Needed: a guard that keeps what a drive wheel throws up away from the leads and scanners above it, inside an indoor transport robot. 800 a year.

All sizes are from the middle of the tyre, on the axle. The tyre is 170 mm in diameter and 46 mm wide. The guard moves with the wheel, on an upright steel plate whose outer face lies 49.5 mm inboard. That plate has two M4 threads, 15 mm before and behind the axle and 74 mm above it. A brake of 94 mm diameter sits on the same face, round the axle.

Fixed posts begin 92 mm before and behind the axle, and the wheel assembly rocks 3° past them. The robot's cover is 50 mm outboard, and a fixed plate lies 146 mm above the axle. The only loads are dirt, vibration and the guard's own weight.

With almost no load, a folded sheet is enough: 2 mm DC01, laser cut, folded and zinc plated.

A rolled arch would follow the tyre more closely but needs another process. Two 45° folds come near enough. The flat roof is 80 mm long and passes 6 mm above the tyre; the slopes pass about 7 mm from it. They end about 80 mm before and behind the axle, which leaves some 11 mm to the posts.

Across the tyre the guard runs from 42 mm inboard to 28 mm outboard, so it covers the whole tread and 5 mm beyond.

A tab 50 mm wide folds down from the roof's inner edge onto the plate. Two 4.5 mm holes take the screws, and the tab ends 67 mm above the axle, well over the brake.

The part in FreeCAD (millimetres):

```python
"""Mudguard, placed as on the left wheel. The origin lies on the floor under the middle of the robot; x points outboard, y to the rear and z up.
The middle of the tyre, from which the brief measures, is at (188, 0, 85)."""

import math
import FreeCAD as App
import Part
from FreeCAD import Vector

CLEAR = {3: 3.4, 4: 4.5, 5: 5.5, 6: 6.6, 8: 9.0}
BRACKET_T = 2
WHEEL_D = 170
AXLE_Z = WHEEL_D / 2
ROCKER_T = 8
CARRIER_X = 130.5
GUARD_Z, GUARD_ROOF, GUARD_REACH, GUARD_X, GUARD_TAB, GUARD_SCREW = 177, 40, 80, (146, 216), (50, 152), (15, 159)
CARRIER_FACE = CARRIER_X + ROCKER_T
LEFT = Vector(1, 0, 0)

GUARD_HOLES = [(s * GUARD_SCREW[0], GUARD_SCREW[1] - AXLE_Z) for s in (1, -1)]
GUARD_LINE = [(s * y, z) for s in (-1, 1) for y, z in [(GUARD_REACH, GUARD_Z + GUARD_ROOF - GUARD_REACH), (GUARD_ROOF, GUARD_Z)][::-s]]
GUARD_TAB_LINE = [(GUARD_X[0], GUARD_Z), (CARRIER_FACE + BRACKET_T / 2, GUARD_Z), (CARRIER_FACE + BRACKET_T / 2, GUARD_TAB[1])]


def beside(line, gap):
    """The polyline that runs gap to the left of line."""
    ways = [(Vector(*b) - Vector(*a)).normalize() for a, b in zip(line, line[1:])]
    lefts = [Vector(-w.y, w.x, 0) for w in [ways[0], *ways, ways[-1]]]
    return [Vector(*p) + (a + b) * (gap / (1 + a.dot(b))) for p, a, b in zip(line, lefts, lefts[1:])]


def turns(line):
    """Degrees to the left at each inner corner of a polyline."""
    angles = [math.degrees(math.atan2(b[1] - a[1], b[0] - a[0])) for a, b in zip(line, line[1:])]
    return [(b - a + 180) % 360 - 180 for a, b in zip(angles, angles[1:])]


def folded(line, thickness, plane):
    """The section of a sheet folded along line, with an inner radius of one thickness."""
    sides = {s: beside(line, s * thickness / 2) for s in (1, -1)}
    runs = {}
    for s, side in sides.items():
        edges = []
        start = side[0]
        for before, corner, after, turn in zip(side, side[1:], side[2:], turns(line)):
            radius = thickness * (1 if turn * s > 0 else 2)
            half = math.radians(abs(turn) / 2)
            back = (before - corner).normalize()
            ahead = (after - corner).normalize()
            a = corner + back * (radius * math.tan(half))
            b = corner + ahead * (radius * math.tan(half))
            middle = corner + (back + ahead).normalize() * (radius / math.cos(half) - radius)
            edges += [Part.LineSegment(start, a).toShape(), Part.Arc(a, middle, b).toShape()]
            start = b
        edges.append(Part.LineSegment(start, side[-1]).toShape())
        runs[s] = edges
    first, last = [Part.LineSegment(sides[-1][end], sides[1][end]).toShape() for end in (0, -1)]
    section = Part.Face(Part.Wire([*runs[-1], last, *runs[1][::-1], first]))
    section.Placement = plane
    return section


# x along y and y along z
guard_plane = App.Placement(Vector(GUARD_X[0], 0, 0), App.Rotation(Vector(0, 1, 0), Vector(0, 0, 1), Vector(1, 0, 0)))
# y along z
tab_plane = App.Placement(Vector(0, GUARD_TAB[0] / 2, 0), App.Rotation(Vector(1, 0, 0), 90))

guard = folded(GUARD_LINE, BRACKET_T, guard_plane).extrude(LEFT * (GUARD_X[1] - GUARD_X[0]))
tab = folded(GUARD_TAB_LINE, BRACKET_T, tab_plane).extrude(Vector(0, -GUARD_TAB[0], 0))
guard = guard.fuse(tab).removeSplitter()
for y, z in GUARD_HOLES:
    guard = guard.cut(Part.makeCylinder(CLEAR[4] / 2, BRACKET_T, Vector(CARRIER_FACE, y, AXLE_Z + z), LEFT))

result = guard
Part.show(result)
```
